- Gives at least 0.3 kg of lift in sea water, high under the roof of a flooding vehicle, down to 100 m.
- Datum: the lower face of the roof's central boss, z = 0, on the axis. The float is clamped against it by a nut on a 30 mm stem.
- Roof inside: a sphere of 181.5 mm radius whose top is at +10.5.
- Camera housings and recesses stand round it from radius 69 mm outward.
- Cables pass below -34.
- A tether fitting, 28 mm across, stands upright 55 mm from the axis through the whole height. Roof and float lift off over it together.
- Quantity: 25 a year.

Lift high in the vehicle keeps it upright, so I fill the room under the roof. The material is closed-cell PVC foam of 160 kg/m³, a grade that stands well over the pressure at 100 m. It is milled from sheet in one setting.

The block is 33 mm high, which stays 1 mm above the cables. A straight cylinder would have to stop where the roof comes down, so I step it: 58 mm radius at full height, and 68 mm radius up to 29 mm. Both corners then clear the roof by about 1 mm.

The bore is 30.6 mm for the stem. A 31 mm slot, open at the rim, clears the tether fitting by 1.5 mm. About 415 cm³ remain, and 0.415 × (1.025 - 0.16) gives 0.36 kg of lift.

The part in CadQuery (millimetres):

```python
"""Crown float. Here z = 0 is its underside, 33 below the brief's datum; its top, at z = 33, meets the boss."""

import cadquery as cq

NUT_THREAD = 30
CROWN_FLOAT_R, CROWN_FLOAT_H, CROWN_SKIRT_R, CROWN_SKIRT_H = 58, 33, 68, 29
TETHER_WAY = (55, 202.5)
LOCK_D = 28


def around(bearing):
    """Turns +x outward along a bearing."""
    return cq.Workplane("XY").transformed(rotate=(0, 0, bearing - 90))


STEM = around(TETHER_WAY[1]).center(TETHER_WAY[0], 0)

bore = cq.Workplane("XY").circle(NUT_THREAD / 2 + 0.3).extrude(CROWN_FLOAT_H)
slot = STEM.center(10, 0).slot2D(20 + LOCK_D + 3, LOCK_D + 3).extrude(CROWN_FLOAT_H)

block = (
    cq.Workplane("XY")
    .circle(CROWN_FLOAT_R)
    .extrude(CROWN_FLOAT_H)
    .union(cq.Workplane("XY").circle(CROWN_SKIRT_R).extrude(CROWN_SKIRT_H))
    .cut(bore)
    .cut(slot)
)

result = block
```
